The robot's column has an open slot in which the arm swings. Cables and a junction box lie under it, and hot spatter falls in. Design the guard that floors the slot and leads spatter off to the rear.

Datum: column axis at floor level, x to the rear, y to the far side.
- Cheeks at y ±55. The far one has two holes for M5 screws, put in from behind the cheek, at x −20, z 569 and x 26, z 559.
- At the front, a cover's lip hangs over x −112 to −101 with its underside at z 674.5.
- The slot's rear edge is at x 147, z 535.
- The arm's drum sweeps a 90 mm radius about x 0, z 688; a crank comes down to z 575 at x 95.
- Cables below reach z 545. Ahead of x −40 a 10 mm cable climbs forwards, with its middle at x −49, z 579 and x −66, z 596.
- A 14 mm harness rises at x 24, y 28, in a grommet for a 30 mm hole.

300 a year.

One folded sheet can do this: 1.5 mm DC01, laser-cut, with two bends and no seam.

The tray is 190 mm long and slopes 12° to the rear. It ends just above the slot's rear edge, so what lands on it runs out. At the front an apron rises at 55° for 103 mm and ends about 1 mm under the cover's lip. That angle also takes it past the drum: its upper face stays 91.7 mm from the shoulder axis, against the 90 mm swept.

Only the far edge is fixed. A flange there is folded down against the cheek and has two 6.4 mm holes for M5 clinch nuts, since the screws come from behind the cheek. The near edge stops 1.5 mm short of its cheek, so the guard drops in from above. The harness passes through a 30 mm hole with the grommet in it.

At the far end of the apron's bend, tray and apron run out to y 53.5, which leaves 1.5 mm, as at the near edge. If they stopped at y 52, where the flange's bend begins, spatter would find a hole of about 3 by 7 mm beside the cheek. A 0.5 mm slit parts them from the flange, and runs 1 mm in past the start of its bend, so that the corner doesn't tear.

Spatter still finds one hole, round the harness: the grommet's bore is 25 mm, which leaves a ring 5.5 mm wide. It must give way to a grommet of 14 mm bore for the same 30 mm hole, slit so that it goes on round the harness.

The part in CadQuery (millimetres):

```python
"""Slot guard, drawn with its tray level: z = 0 is the tray's underside, x = 0 its front end at the apron's bend, and y is the brief's.
In place this origin is at x -42, z 587, and the tray tips 12 degrees down to the rear."""

from math import cos, radians, sin, sqrt
import cadquery as cq

COVER_T = 1.5
SLOT_Y = 55
GUARD_SLOPE, GUARD_SCREW_DROP, GUARD_SCREW_XS = 12, 12, (25, 72)
GUARD_LENGTH, GUARD_Y, GUARD_NEAR, APRON_LENGTH, APRON_SLOPE, GUARD_GROMMET, CLINCH_D, HARNESS_D = 190, SLOT_Y - 2 * COVER_T, 1.5 - SLOT_Y, 103, 55, (67, 28), 6.4, 30
GUARD_FLANGE = [(0, 0), (GUARD_LENGTH - 2, 0), (GUARD_LENGTH - 2, -8), (100, -22), (0, -22)]
# At the apron's bend the tray runs out as far to both cheeks; a slit of 0.5 parts it from the flange there
GUARD_TRAY = [(0, GUARD_NEAR), (GUARD_LENGTH, GUARD_NEAR), (GUARD_LENGTH, GUARD_Y), (2, GUARD_Y), (2, GUARD_Y - 1), (1.5, GUARD_Y - 1), (1.5, -GUARD_NEAR), (0, -GUARD_NEAR)]

INNER_R, OUTER_R = COVER_T, 2 * COVER_T     # both bends


def apron_point(radius, angle, along=0):
    """The (x, z) at that angle round the apron's bend, then so far along the tangent."""
    a = radians(angle)
    return -radius * sin(a) - along * cos(a), OUTER_R - radius * cos(a) + along * sin(a)


tray = (
    cq.Workplane("XY")
    .polyline(GUARD_TRAY).close()
    .moveTo(*GUARD_GROMMET).circle(HARNESS_D / 2)
    .extrude(COVER_T)
)

# The apron with its bend, in side view
bend = APRON_SLOPE - GUARD_SLOPE
apron = (
    cq.Workplane("XZ")
    .moveTo(0, 0)
    .threePointArc(apron_point(OUTER_R, bend / 2), apron_point(OUTER_R, bend))
    .lineTo(*apron_point(OUTER_R, bend, APRON_LENGTH))
    .lineTo(*apron_point(INNER_R, bend, APRON_LENGTH))
    .lineTo(*apron_point(INNER_R, bend))
    .threePointArc(apron_point(INNER_R, bend / 2), (0, COVER_T))
    .close()
    .extrude(-GUARD_NEAR, both=True)
)

# The flange's bend, then the flange hanging from it
flange_bend = (
    cq.Workplane("YZ", origin=(2, GUARD_Y, -INNER_R))
    .moveTo(0, INNER_R)
    .threePointArc((INNER_R / sqrt(2), INNER_R / sqrt(2)), (INNER_R, 0))
    .lineTo(OUTER_R, 0)
    .threePointArc((OUTER_R / sqrt(2), OUTER_R / sqrt(2)), (0, OUTER_R))
    .close()
    .extrude(GUARD_LENGTH - 2)
)
flange = (
    cq.Workplane("XZ", origin=(2, SLOT_Y, -INNER_R))
    .polyline(GUARD_FLANGE).close()
    .pushPoints([(x - 2, -GUARD_SCREW_DROP) for x in GUARD_SCREW_XS])
    .circle(CLINCH_D / 2)
    .extrude(COVER_T)
)

result = tray.union(apron).union(flange_bend).union(flange)
```
